- Mounts a 25 mm gearmotor on the inner face of a robot's side rail.
- Datum: the motor shaft, x inboard along the rail, y up.
- Motor face: boss 7 mm across and 2.5 mm high, M3 threads 5 mm deep at (±8.5, 0).
- Rail: flat face, 8 mm thick, with clearance holes for M4 at (16, 0) and (16, 16). Screws enter from the far side.
- The rail must lie flat on the plate.
- A deck's underside is 20 mm above the shaft. Its edge, 4 mm from the rail, must not press on this plate.
- Nothing may hang more than 18 mm below the shaft.
- Stall torque is 0.57 N m. The wheel pulls with up to 27 N, 19 mm beyond the rail's inner face.
- Two per robot, 4,000 a year.

The screw at (16, 0) settles the fastening. A 7 mm nut there would touch the motor's 12.5 mm radius, so I tap the plate M4 instead. At 4 mm thick it gives a full 4 mm of thread, and an M4 × 12 screw ends flush. The two screws are 16 mm apart, so stall torque loads each with 570 / 16 = 36 N.

The motor's own screws must not stand proud under the rail, so they are countersunk. The 1.7 mm sink leaves 2.3 mm of metal beneath, and an M3 × 8 reaches 4 mm into the motor.

The outline is 36 × 34.5 mm. It is rounded at 15 mm radius below the motor, inside the 18 mm allowed, and its top stops 0.5 mm under the deck.

The blank is laser cut from 6061 with a 7.2 mm hole for the boss. The screw holes are drilled, countersunk and tapped in a jig.

The model, in build123d:

```python
"""Motor plate."""

from build123d import *

GRID = 8
M4 = 4
BEAM_W = 24
BEAM_PITCH = 2 * GRID
AXLE_Z = 34.75  # the motor shaft's height above the floor
RAIL_Z = AXLE_Z + GRID
RAIL_TOP = RAIL_Z + BEAM_W / 2
MOTOR_HOLES = 17
MOTOR_PLATE_T, MOTOR_PLATE_R, MOTOR_PLATE_EDGE = 4, 15, 5
DECK_GAP = 0.5  # the motor plate ends this far under the deck, so that the deck doesn't press on it
MOTOR_PLATE_TOP = RAIL_TOP - DECK_GAP - AXLE_Z
BOSS_HOLE, M3_HOLE, M3_SINK = 7.2, 3.4, 6.8
MOTOR_PLATE_HOLES = [(BEAM_PITCH, 0), (BEAM_PITCH, BEAM_PITCH)]


def spread(count, pitch):
    """Places at an even pitch, centred on zero."""
    return [(k - (count - 1) / 2) * pitch for k in range(count)]


def motor_plate_blank():
    side = MOTOR_PLATE_R + BEAM_PITCH + MOTOR_PLATE_EDGE
    with BuildSketch() as blank:
        with Locations((-MOTOR_PLATE_R, -MOTOR_PLATE_R)):
            Rectangle(side, MOTOR_PLATE_R + MOTOR_PLATE_TOP, align=Align.MIN)
        fillet([v for v in blank.vertices() if min(v.X, v.Y) > 0], MOTOR_PLATE_EDGE)
        fillet([v for v in blank.vertices() if min(v.X, v.Y) < 0], MOTOR_PLATE_R)
        Circle(BOSS_HOLE / 2, mode=Mode.SUBTRACT)
    return blank.sketch


with BuildPart() as part:
    extrude(motor_plate_blank(), amount=MOTOR_PLATE_T)
    with Locations(MOTOR_PLATE_HOLES):
        Hole(M4 / 2)
    with Locations([(x, 0, MOTOR_PLATE_T) for x in spread(2, MOTOR_HOLES)]):
        CounterSinkHole(M3_HOLE / 2, M3_SINK / 2, counter_sink_angle=90)

result = part.part
```
